A robot's shoulder joint needs a hollow tube that turns with its output, guides the harness through the drive and carries the output encoder's ring at the rear. Measure back from the gear's output face. In front of that face the output flange has a Ø30.05 mm seat, 7.5 deep, for a bonded joint that must cure square. Going back, the tube passes a Ø44 gear bore, then a rotor shaft with a Ø34 bore from 90 to 203 that spins at up to 2,700 rpm. The encoder ring, bore 30.05 and 7.5 wide, has its front face at 205. A 30 × 37 × 4 ball bearing follows directly. A drive board lies at 220, and a sleeve's 2 mm collar must fit before it. Three 5 mm wires in a thin plastic sleeve need a Ø26 bore. Loads are slight. Yearly need: 300.

The encoder reads the joint only as truly as this tube runs, so its two seats matter most. I turn them on drawn 304 tube and grind both in one setting to Ø30.01. Stainless needs no coating that would spoil the fits.

Between the seats the tube stays Ø32 with the 26 bore, a 3 mm wall. That leaves 1 mm all round inside the spinning rotor. The step from 32 to 30 makes a shoulder at each end: the front one stands against the flange's face and keeps the tube square while the bond cures, the rear one sets the encoder ring at 205.

The front seat is 7 long, so it stops short of the 7.5 mm socket's floor. The rear seat is 12.5: ring, bearing and 1 mm over. The tube ends at 217.5, which leaves room for the sleeve's collar. Edges are chamfered 0.3.

The model, in CadQuery:

```python
"""Wire tube 50."""

import cadquery as cq

TUBE_EDGE = 0.3  # chamfer on the wire tubes
K5 = 0.01  # added to a ground bearing seat

winding = 6.5  # overhang of the end windings
collar = 8  # from the gear's input end to the stack
tube = 30  # wire tube, at its two seats
tube_body = 32
tube_bore = 26
brake_length = 22
hub = 9  # its thickness round the wire tube

REAR_PLATE = 8
RING_WIDTH = 6
CARRIER_FLOOR = 5
LAND = 3

# z = 0 is the gear flange's seat, +z the output
out = 36  # output face, level with the housing's mouth
input_end = -54
stack = 55  # the motor's laminations

carrier_room = brake_length + 2 * (RING_WIDTH + 2)
carrier = carrier_room + CARRIER_FLOOR + LAND
stack_top = input_end - collar
stack_end = stack_top - stack
case_end = stack_end - winding - 6.5
plate_back = case_end - REAR_PLATE
brake_back = plate_back - brake_length
shaft_end = brake_back - 1 - RING_WIDTH
ring_at = shaft_end - 2
board_at = plate_back - carrier
tube_top = out + hub - 2
tube_end = board_at + LAND - 0.5


def wire_tube_section():
    """Its front shoulder stands it square on the output flange while the bond cures; the rear one bears on the output encoder's ring."""
    seat, body, bore = (tube + K5) / 2, tube_body / 2, tube_bore / 2
    front = [(seat - TUBE_EDGE, tube_top), (seat, tube_top - TUBE_EDGE), (seat, out)]
    rear = [(seat, ring_at), (seat, tube_end + TUBE_EDGE), (seat - TUBE_EDGE, tube_end)]
    return [
        (bore, tube_top - TUBE_EDGE),
        (bore + TUBE_EDGE, tube_top),
        *front,
        (body, out),
        (body, ring_at),
        *rear,
        (bore + TUBE_EDGE, tube_end),
        (bore, tube_end + TUBE_EDGE),
    ]


result = (
    cq.Workplane("XZ")
    .polyline(wire_tube_section())
    .close()
    .revolve(360, (0, 0, 0), (0, 1, 0))
)
```
